In a dial machine, open nests push parts round over a fixed ring. This piece is the ring's front length, under the loading place.

Datum: dial axis at deck level; angles anticlockwise from +x.
- Parts: 90 x 250 mm, 3 kg, centred on radius 468, long side along the travel.
- Pillars with M8 threads, tops at z 140: radius 468 at 225° and 315°, radius 408 at 327°. A drawer prevents others between the first two.
- A 4 mm wear sheet lies on top at z 148, held by M5 screws at radius 401 at 221°, 249°, 277°, 305° and 332°.
- The next length begins at 218°.
- At the other end a sliding gate has its edge at y -170. Its guide bar hangs underneath, with M6 threads at x 385 and 470, y -182.
- Nothing may stand above z 148.
- 12 a year.

The pillars and the wear sheet leave 8 mm of height, so this is a flat 8 mm plate. Aluminium 6061 is laser-cut to outline, then countersunk and tapped.

The ring runs from radius 392 to 535. A part's outer corner sweeps at √(513² + 125²) = 528 mm, so it stays supported. The inner edge leaves room for the wear sheet's screws at 401, inside the part's path, which begins at 423. The M8 and M6 screws are countersunk, and the wear sheet covers them.

The left end stops 1 mm short of the joint line. The right end is cut straight at y -171, which leaves the gate 1 mm.

The long span is the weak point: 662 mm between two pillars. As a straight beam 143 x 8 mm, the plate sags about 0.4 mm under 30 N at mid-span, and the curve adds some twist. The joints have to tolerate that, and it should be measured.

The model, in CadQuery:

```python
"""Front track. Drawn about the dial's axis, from its underside: z 0 here is z 140 above the deck."""

import math
import cadquery as cq


def polar(radius, *angles):
    return [(radius * math.cos(math.radians(a)), radius * math.sin(math.radians(a))) for a in angles]


CLEAR = {3: 3.4, 4: 4.5, 5: 5.5, 6: 6.6, 8: 9, 10: 11, 12: 13.5}
NEST_R = 468
TRACK_IN = 392
TRACK_OUT = 535
TRACK_T = 8
LINER_SCREW_R = 401
TRACK_JOINT = 2
TRACKS = {"Front": ((218, 360), polar(NEST_R, 225, 315) + polar(408, 327), (221, 249, 277, 305, 332))}
GATE_W = 340
GATE_PLAY = 1
GATE_RAIL_Y = 182
GATE_RAIL_SCREWS = (385, 470)


def track_plate(side):
    """The ring between that length's two joints, less the room for the gate."""
    start, end = TRACKS[side][0]
    sector = (
        cq.Workplane("XY")
        .polyline([(0, 0), *polar(2 * TRACK_OUT, start, (start + end) / 2, end)])
        .close()
        .extrude(TRACK_T)
    )
    joint = (
        cq.Workplane("XY")
        .box(2 * TRACK_OUT, TRACK_JOINT, TRACK_T, centered=(False, True, False))
        .rotate((0, 0, 0), (0, 0, 1), start)
    )
    gate = cq.Workplane("XY").box(
        2 * TRACK_OUT, GATE_W + 2 * GATE_PLAY, TRACK_T, centered=(False, True, False)
    )
    return (
        cq.Workplane("XY")
        .circle(TRACK_OUT)
        .circle(TRACK_IN)
        .extrude(TRACK_T)
        .intersect(sector)
        .cut(joint)
        .cut(gate)
    )


GATE_RAIL_BOLTS = {"Front": [(x, -GATE_RAIL_Y) for x in GATE_RAIL_SCREWS]}
side = "Front"

plate = (
    track_plate(side)
    .faces(">Z").workplane(origin=(0, 0, TRACK_T))
    .pushPoints(TRACKS[side][1])
    .cskHole(CLEAR[8], 18, 90)
    .faces(">Z").workplane(origin=(0, 0, TRACK_T))
    .pushPoints(GATE_RAIL_BOLTS[side])
    .cskHole(CLEAR[6], 13.5, 90)
    .faces(">Z").workplane(origin=(0, 0, TRACK_T))
    .pushPoints(polar(LINER_SCREW_R, *TRACKS[side][2]))
    .hole(5)
)

result = plate
```
